- Keeps clothing and fingers out of the rope drive of a prosthetic hip.
- Datum: the hip axis, and the bearing housing's outer face; heights run outward from it.
- Pulleys 52 mm across turn on the hip axis and on a second axis 85 mm below, from 3 to 25. Their shafts end at 28. Two ropes cross midway between the axes.
- About the lower axis: a fixed ring 77 mm across from −25.5 to −18.5, with a square foot of the same width down to the top plate, then a turning flange 75.5 across up to −4.5, which tapers to 46 at 2.5.
- The thigh's top plate is 36 mm below the lower axis and ends at −6. Two screw heads, 7.6 mm across, stand on it at −10, 34.5 mm to each side.
- A cap of 29 mm radius takes over 20 mm below the hip axis; its lip, 53.4 mm wide, enters this part by 4 mm.
- Two 2.9 x 13 mm screws arrive from the inner side, 23.5 mm to each side and 40 below the hip axis, and enter this part at 4.5.
- A back plate, 53.4 mm wide, closes the inner side from 0 to 2.5, down to 44 mm below the hip axis in the middle and 47 at the sides. At the screws two ears of the cap lie on it, up to 4.5.
- This part goes on last, from the outside, with the back plate and the ropes in place.
- Five a year; knocks only.

Two hollow bodies have to merge here: a slim one round the pulleys and a wide one round the flange. Sintered in PA12 they are one piece with 2 mm walls, and no tool is needed.

The slim body has a 29 mm radius and leaves 1 mm round the pulleys. Its inner face is at 31, which is 3 mm beyond the shafts. The wide one has a 41 mm radius and leaves 1.25 mm round the turning flange. A cone joins them.

The foot stops 0.3 mm above the top plate and is notched for the two screw heads.

Two 8 mm posts take the screws in 2.3 mm holes, 11 mm deep. They stand beside the place where the ropes cross, so the ropes are near the middle there and pass well clear. Toward the hip axis the wide body is open, 47 mm wide, from −25 to 2.5; there it does not keep fingers off the turning flange and the ropes.

From −5 to 2.5 this opening parts the web that joins the two bodies. The ropes span 20 mm there, and the cover goes on after them, so a web right across the middle would stop it. The back plate's designer is asked to fill the opening with a tongue 46.4 mm wide, reaching to 32.5 mm from the lower axis, and with a 2 mm hood of 39 mm inner radius from 0 to −25, which also keeps fingers off the flange. These shut the open end of the plate's slot for the hip angle sensor's lead, so the slot must become a hole of 10 x 5.5 mm, which passes the lead's plug. Until the plate has its tongue and hood, fingers can reach the rope drive through the opening, and the leg must not be used.

The part in build123d (millimetres):

```python
"""Pulley cover. x points forward, y up and z outward from the hip axis; the brief's height 0 is at z = 40."""

from build123d import *

FRONT = (1, 0, 0)
BACK = (-1, 0, 0)
OUT = (0, 0, 1)
IN = (0, 0, -1)


def grid(xs, ys, zs):
    return [(x, y, z) for x in xs for y in ys for z in zs]


def both(size, middle=0):
    return middle - size, middle + size


def moved(points, way, distance):
    return [tuple(p + w * distance for p, w in zip(point, way)) for point in points]


SHAFT_DISTANCE = 85
PRINT_GAP = 0.3
HOUSING_LUGS = ((20, 40), (-11, 4))
MOTOR_D = 77
RING_FOOT = -36
SHELL_R, SHELL_WALL, SHELL_SPAN, SHELL_EDGE, SHELL_SEAM = 29, 2, (HOUSING_LUGS[0][1], 73), 3, -20
SHROUD_R, SHROUD_SPAN, SHROUD_CONE_END, SHROUD_GAP = 41, (15, 37), 48, 47  # the gap is its opening toward the hip axis
SHROUD_THROAT_D, SHROUD_FOOT_GAP = 65, 38  # the web inside and the foot end in blunt edges
BACK_PLATE_T, EAR_T = 2.5, 2
SHELL_SCREWS = grid(both(23.5), [-40], [SHELL_SPAN[0]])
CHASSIS_W = 82
CHASSIS_HALF = MOTOR_D / 2
CHASSIS_MIDDLE = -7
PLATE_T = 8
SIDE_MIDDLE, FRONT_MIDDLE = (CHASSIS_W - PLATE_T) / 2, CHASSIS_HALF - PLATE_T / 2
TOP_SCREWS = grid(both(FRONT_MIDDLE), [PLATE_T], both(SIDE_MIDDLE)) + grid([FRONT_MIDDLE], [PLATE_T], both(13))


def facing(point, way):
    """A place at the point, with its z along the way."""
    return Plane(point, x_dir=OUT if way in (FRONT, BACK) else FRONT, z_dir=way).location


def places(points, way):
    return [facing(point, way) for point in points]


def outline(points, plane=Plane.XY):
    with BuildSketch(plane) as sketch:
        with BuildLine():
            Polyline(*points, close=True)
        make_face()
    return sketch.sketch


def turned(profile, mode=Mode.ADD):
    """Revolves a profile of (radius, z) about z."""
    revolve(outline(profile, Plane.XZ), Axis.Z, mode=mode)


def rod(d, z0, z1, at=(0, 0), mode=Mode.ADD):
    with Locations((*at, (z0 + z1) / 2)):
        Cylinder(d / 2, abs(z1 - z0), mode=mode)


def block(xs, ys, zs, mode=Mode.ADD):
    with Locations(tuple(sum(span) / 2 for span in (xs, ys, zs))):
        Box(*(abs(span[1] - span[0]) for span in (xs, ys, zs)), mode=mode)


def drilled(points, way, d, depth):
    """Holes in a face that looks along the way."""
    with Locations(places(points, way)):
        Cylinder(d / 2, depth, align=(Align.CENTER, Align.CENTER, Align.MAX), mode=Mode.SUBTRACT)


def capsule(inset, z0, z1, edge=0.0):
    """The body round both pairs of pulleys."""
    with BuildPart(mode=Mode.PRIVATE) as body:
        with BuildSketch(Plane.XY.offset(z0)):
            with Locations((0, -SHAFT_DISTANCE / 2)):
                SlotCenterToCenter(SHAFT_DISTANCE, 2 * (SHELL_R - inset), rotation=90)
        extrude(amount=z1 - z0)
        if edge:
            fillet(body.edges().group_by(Axis.Z)[-1], edge)
    return body.part


def shroud(inset):
    """The body round the drive flange and the attachment ring, standing on the top plate."""
    r, (start, end), foot = SHROUD_R - inset, SHROUD_SPAN, RING_FOOT + PRINT_GAP
    with BuildPart(mode=Mode.PRIVATE) as body:
        turned([(0, start), (r, start), (r, end - inset / 2), (SHELL_R - 3 - inset / 2, SHROUD_CONE_END - inset), (0, SHROUD_CONE_END - inset)])
        block(both(r), (foot, 0), (start, end - 4 - inset))
        if not inset:
            block(both(r), (-r, foot), (start, SHROUD_FOOT_END), Mode.SUBTRACT)
    return Pos(0, -SHAFT_DISTANCE) * body.part


SHELL_ROOM = (SHELL_SPAN[0], SHELL_SPAN[1] - SHELL_WALL)
BACK_PLATE_FACE = SHELL_SPAN[0] + BACK_PLATE_T
SHROUD_FOOT_END = CHASSIS_MIDDLE + CHASSIS_W / 2 + PRINT_GAP

with BuildPart() as cover:
    add(capsule(0, *SHELL_SPAN, SHELL_EDGE))
    add(shroud(0))
    add(capsule(SHELL_WALL, *SHELL_ROOM, 1), mode=Mode.SUBTRACT)
    with BuildPart(mode=Mode.PRIVATE) as wall:
        rod(2 * SHROUD_R, SHROUD_SPAN[1] - 1, BACK_PLATE_FACE, (0, -SHAFT_DISTANCE))
        add(capsule(0, SHROUD_SPAN[1] - 1, BACK_PLATE_FACE), mode=Mode.INTERSECT)
        rod(SHROUD_THROAT_D, SHROUD_SPAN[1] - 1, BACK_PLATE_FACE, (0, -SHAFT_DISTANCE), Mode.SUBTRACT)
    add(wall.part)
    add(shroud(SHELL_WALL), mode=Mode.SUBTRACT)
    block(both(SHROUD_GAP / 2), (-SHAFT_DISTANCE, 0), (SHROUD_SPAN[0], BACK_PLATE_FACE), Mode.SUBTRACT)  # through the web too, so that the cover passes the ropes
    rod(2 * (SHELL_R - SHELL_WALL), SHELL_SPAN[0], SHROUD_CONE_END, (0, -SHAFT_DISTANCE), Mode.SUBTRACT)
    for x, y, _ in TOP_SCREWS[:4]:
        block(both(4.2, x), both(3, RING_FOOT - SHAFT_DISTANCE), (SHROUD_SPAN[0], SHROUD_FOOT_END), Mode.SUBTRACT)
    block(both(SHROUD_FOOT_GAP / 2), (-SHAFT_DISTANCE - SHROUD_R, -SHAFT_DISTANCE), (SHROUD_SPAN[0], SHROUD_FOOT_END), Mode.SUBTRACT)
    block(both(SHELL_R), (SHELL_SEAM, SHELL_R), SHELL_SPAN, Mode.SUBTRACT)
    for x, y, _ in SHELL_SCREWS:
        rod(8, BACK_PLATE_FACE + EAR_T, SHELL_ROOM[1] + 1, (x, y))
    drilled(moved(SHELL_SCREWS, OUT, BACK_PLATE_T + EAR_T), IN, 2.3, 11)

result = cover.part
```
